Background: a snow plough robot carries its fuses and switchgear in a sealed box between two cross members of the frame. This part carries the box.

Datum: midway between the two rear screw seats, at their top face; x forward, y left.
- Four M6 screw seats at x = 0 and 206, y = ±168. They stand 6 mm above the cross members, which leave a gap from x = 15 to 191.
- The box is 130 × 290 mm and stands 13 mm below the seats' top faces. Its four M4 feet lie at x = 35 and 141, y = -166 and 136. Their screws come from above, and nobody can hold a nut below.
- Box and contents: 3 kg, with shocks of 5 g.
- Melting snow must run off by itself.
- 20 a year.

The box has to sit lower than the seats, and the gap between the cross members allows it. One 2 mm S235 sheet is laser-cut and folded four times into a shallow well, 172 mm long in the 176 mm gap. Its floor lies 13 mm below the seats.

All four folds run across the robot, so straight bends on a press brake are enough and both ends of the well stay open as drains. The folds also work as ribs. The plate hangs on seats 336 mm apart, and the 15 mm step makes it more than 100 times as stiff in that direction as flat sheet.

The screw holes are 6.6 mm. The box's feet get 5.4 mm holes for M4 clinch nuts, pressed in from below, so that the screws go in from above. The inner bend radius equals the sheet's thickness.

The model, in build123d:

```python
"""Front plate. X counts from the robot's rear axle, so the brief's datum lies at x = 331, y = 0, z = 0."""

from build123d import *

SIDES = (-1, 1)
CLEARANCE = {3: 3.4, 4: 4.5, 5: 5.5, 6: 6.6, 8: 9, 10: 11, 12: 13}


def grid(x, y, centre=(0, 0)):
    return [(centre[0] + a * x / 2, centre[1] + b * y / 2) for a in SIDES for b in SIDES]


CROSS = 30
CROSS_SCREW_Y = 168
CROSS_AT = [(95, 353), (331, 335), (537, 335)]
PLATE_T, PLATE_X, PLATE_W = 2, (CROSS_AT[1][0] - CROSS / 2, CROSS_AT[2][0] + CROSS / 2), 374
EAR = 9
WELL_X, WELL_DEPTH = (348, 520), 15  # the front plate is folded down between the cross members; the power box stands in this well, which drains at both ends
POWER_BOX, POWER_BOX_AT = (130, 290, 60), (419, -15)


def ear_holes(size, centre=(0, 0)):
    return grid(size[0] - 24, size[1] + EAR + 3, centre)


POWER_SCREWS = ear_holes(POWER_BOX, POWER_BOX_AT)
PLATE_SCREWS = [(x, s * CROSS_SCREW_Y) for x, _ in CROSS_AT[1:] for s in SIDES]


def outline(corners, plane=Plane.XY):
    """A polygon of (x, y, fillet radius) corners."""
    with BuildSketch() as s:
        with BuildLine():
            Polyline(*[c[:2] for c in corners], close=True)
        make_face()
        for c in corners:
            if len(c) > 2:
                fillet(s.vertices().sort_by_distance((*c[:2], 0))[0], c[2])
    face = s.face()
    return plane * (face if face.normal_at().Z > 0 else -face)


def circles(points, d, plane=Plane.XY):
    with BuildSketch(plane) as s:
        with Locations(*points):
            Circle(d / 2)
    return s.sketch


def rectangle(x, y, r):
    return [(x[0], y[0], r), (x[1], y[0], r), (x[1], y[1], r), (x[0], y[1], r)]


def centred(length):
    return -length / 2, length / 2


CLINCH_HOLE = {4: 5.4, 6: 8.75}

(rear, front), (start, end), t, floor = PLATE_X, WELL_X, PLATE_T, -WELL_DEPTH
with BuildPart() as p:
    extrude(outline([(rear, 0), (start, 0, t), (start, floor, 2 * t), (end, floor, 2 * t), (end, 0, t), (front, 0),
                     (front, t), (end - t, t, 2 * t), (end - t, floor + t, t), (start + t, floor + t, t), (start + t, t, 2 * t), (rear, t)], Plane.XZ), PLATE_W / 2, both=True)
    extrude(outline(rectangle(PLATE_X, centred(PLATE_W), 6)), WELL_DEPTH, both=True, mode=Mode.INTERSECT)
    for places, d in (PLATE_SCREWS, CLEARANCE[6]), (POWER_SCREWS, CLINCH_HOLE[4]):
        extrude(circles(places, d), WELL_DEPTH, both=True, mode=Mode.SUBTRACT)

result = p.part
```
